We need the arm that carries the sweep-setting pin of a ball launcher. It rides on a brass nut that slides 22 mm along +y.

Datum: the middle of the nut's top face, z up. The face is 19.5 mm in x and 15 mm in y, with M3 threads at x = ±6. The arm holds a 5 × 12 mm dowel pin upright at (-24, 22). The pin must enter a lever's groove from z = 6 to z = 12; the lever swings just above z = 6.

With the nut at its start, a square post fills x = -34 to -14 up to y = 13, higher than the arm. At the end of travel a wall stands at y = 29.6. A bracket passes 3.5 mm below the nut's top.

The pin normally takes about 20 N sideways, and 250 N for 2 s if the machine is held at its widest sweep. Dry indoor use. 3,000 a year.

The pin sits behind the post while the nut runs beside it, so the arm has to be an L. Its inner edges lie at x = -11 and y = 16.5, which leaves 3 and 3.5 mm to the post. Its end at y = 27.5 stays 2.1 mm off the wall.

A flat plate does this, so I laser-cut it from 4 mm S235 and need no bend. The 250 N acts 7 mm above the plate's middle. In the 11 mm wide limb that gives 1,750 / (11 × 4²/6) = 60 MPa, well inside mild steel. The top at z = 4 leaves 2 mm under the lever.

The pin hole is finished to 4.97 mm for a press fit. The two screw holes are countersunk: the heads stay clear of the lever, and their cones locate the arm so that it can't slip round under side load. Tumbling takes off the burrs, and blackening is enough indoors.

The model, in build123d:

```python
"""Slider arm."""

from math import radians, tan
from build123d import *

RIB_DRAFT = 0.6
CLEAR_M3 = 3.4
SUNK_M3 = 6.7
ANGLE_AT = (24, 168)
ARM_T, ARM_REACH, ARM_SCREW_X, SLIDER_PIN = 4, 22, 6, 5


def outline(points):
    """A closed outline through (x, y) or (x, y, corner radius)."""
    with BuildSketch() as sketch:
        with BuildLine():
            Polyline([p[:2] for p in points], close=True)
        make_face()
        for x, y, r in (p for p in points if len(p) > 2):
            fillet(sketch.vertices().sort_by_distance((x, y, 0))[0], r)
    return sketch.sketch


def turned(profile):
    """A profile of (radius, z) or (radius, z, corner radius) revolved about z."""
    with BuildPart() as solid:
        revolve(Plane.XZ * outline(profile), Axis.Z)
    return solid.part


def cone(d, z0, z1, angle=RIB_DRAFT):
    r = d / 2 - abs(z1 - z0) * tan(radians(angle))
    return turned([(0, z0), (d / 2, z0), (r, z1), (0, z1)])


def bosses(d, z0, z1, at=((0, 0),), angle=RIB_DRAFT, mode=Mode.ADD, on=Plane.XY):
    """Round bosses, d across at z0 and narrowing toward z1."""
    boss = cone(d, z0, z1, angle)
    add([on.location * Pos(x, y) * boss for x, y in at], mode=mode)


def holes(d, z0, z1, at=((0, 0),), angle=0, on=Plane.XY):
    bosses(d, z0, z1, at, angle, Mode.SUBTRACT, on)


def sunk(head, z, way, at=((0, 0),)):
    """A 90 degree countersink at the mouth z of a hole that runs toward way."""
    holes(head, z, z + way * (head / 2 - 1), at, 45)


ARM_SCREWS = [(-ARM_SCREW_X, 0), (ARM_SCREW_X, 0)]
ARM_PIN = (-ANGLE_AT[0], ARM_REACH)


def slider_arm_plan():
    x, y = ARM_PIN
    with BuildSketch() as sketch:
        add(outline([(-11, -6, 2), (11, -6, 2), (11, 6, 2), (4, y + 5.5, 5), (x - 5.5, y + 5.5, 5), (x - 5.5, y - 5.5, 5), (-11, y - 5.5, 2)]))
    return sketch.sketch


with BuildPart() as arm:
    extrude(slider_arm_plan(), ARM_T)
    holes(SLIDER_PIN - 0.03, 0, ARM_T, [ARM_PIN])
    holes(CLEAR_M3, 0, ARM_T, ARM_SCREWS)
    sunk(SUNK_M3, ARM_T, -1, ARM_SCREWS)  # the cones locate the arm, so it can't slip

result = arm.part
```
